Each wheel axle of a small indoor robot turns in two ball bearings, 15 x 24 x 5 mm, that slide into a block and must be kept from coming out; six retainers are needed a year. The outer bearing lies flush with the block's face, which has M3 threads 19 mm above and below the axle's centre and an opening that begins 25 mm above it. The axle is 17.5 mm thick where it leaves the bearing and carries a 31 mm flange whose back runs 3 mm from the face, the wheel itself runs 5 mm from it, and a sideways pull on the robot can push the axle outward with 50 N.

The retainer may touch only the standing ring, so its bore is 22 mm: it overlaps the 24 mm ring by 1 mm all round and clears the turning axle by 2.2 mm. The load is small, 25 N a screw.

Thickness is what the neighbours limit. A flat plate of 1.9 mm 5052-H32 leaves 1.1 mm to the flange, and with M3 button heads it stands 3.6 mm high, inside the wheel's 5 mm. The heads lie outside the flange's edge.

A slot-shaped outline, 47 x 32 mm, puts metal round both screws and stops 1.5 mm short of the block's opening. Laser cutting finishes it without a bend. It is a closed ring, so it has to go on the axle before the bearings do.

The part in CadQuery (millimetres):

```python
"""Bearing cap. Bears on the outer ring only."""

import cadquery as cq

T = 1.9
CLEAR = {2: 2.4, 2.5: 2.9, 3: 3.4, 4: 4.5, 5: 5.5}
RETAINER = 19
BLOCK_LIP = 22

cap = (
    cq.Workplane("XY")
    .slot2D(2 * RETAINER + 9, BLOCK_LIP + 10, 90)
    .pushPoints([(0, 0)])
    .circle(BLOCK_LIP / 2)
    .pushPoints([(0, -RETAINER), (0, RETAINER)])
    .circle(CLEAR[3] / 2)
    .extrude(T)
)

result = cap
```
